Three screw heads in a rover's wheel hub must be covered against abrasive dust, yet be reachable beside the test bed with nothing more than a blade. Distances run outward from the wheel's middle plane. The plastic hub has a round recess of 24.6 mm from a narrow ledge at 7.5 to its rim at 12.6; inside the ledge the bore is 23.6 mm, and the screw heads reach 7.2. A notch 3 mm wide cuts through the rim down to 10.5. The cover must stay in while the wheel turns and lands, and should not stand proud of the rim. It carries no other load. Make 20 a year.

A cover that comes off by hand and still seals suggests a rubber ring as both seal and grip. The cap is a plain disc, 24.2 mm across, with a groove for a 21 x 2 mm O-ring. The groove's floor is 21.4 mm across, which leaves 1.6 mm to the hub's wall and squeezes the ring by 20%.

The disc is 4.6 mm thick. Seated on the ledge it ends at 12.1, half a millimetre below the rim, so soil and stones don't catch it. The groove is 2.8 mm wide and central, which leaves a 0.9 mm lip at each face. The hub's notch opens below the outer lip, and a blade pushed in there lifts the cap.

Acetal turns cleanly from bar, and the lip is tough enough to be levered on. A 0.1 mm chamfer breaks the inner edge.

The model, in FreeCAD:

```python
"""Hub cap. z = 0 is its inner face, which lies on the hub's ledge, 7.5 mm out from the wheel's middle plane; +z is outward."""

import FreeCAD as App
import Part
from FreeCAD import Vector

HUB_CAP_D = 24.2
HUB_CAP_L = 4.6
O_GROOVE_D = 21.4
O_GROOVE_W = 2.8

cap = Part.makeCylinder(HUB_CAP_D / 2, HUB_CAP_L)
cap = cap.makeChamfer(0.1, [e for e in cap.Edges if e.CenterOfMass.z < 0.01])

groove_base = Vector(0, 0, (HUB_CAP_L - O_GROOVE_W) / 2)
groove = Part.makeCylinder(HUB_CAP_D / 2 + 1, O_GROOVE_W, groove_base)
groove = groove.cut(Part.makeCylinder(O_GROOVE_D / 2, O_GROOVE_W, groove_base))
cap = cap.cut(groove)

result = cap
Part.show(result)
```
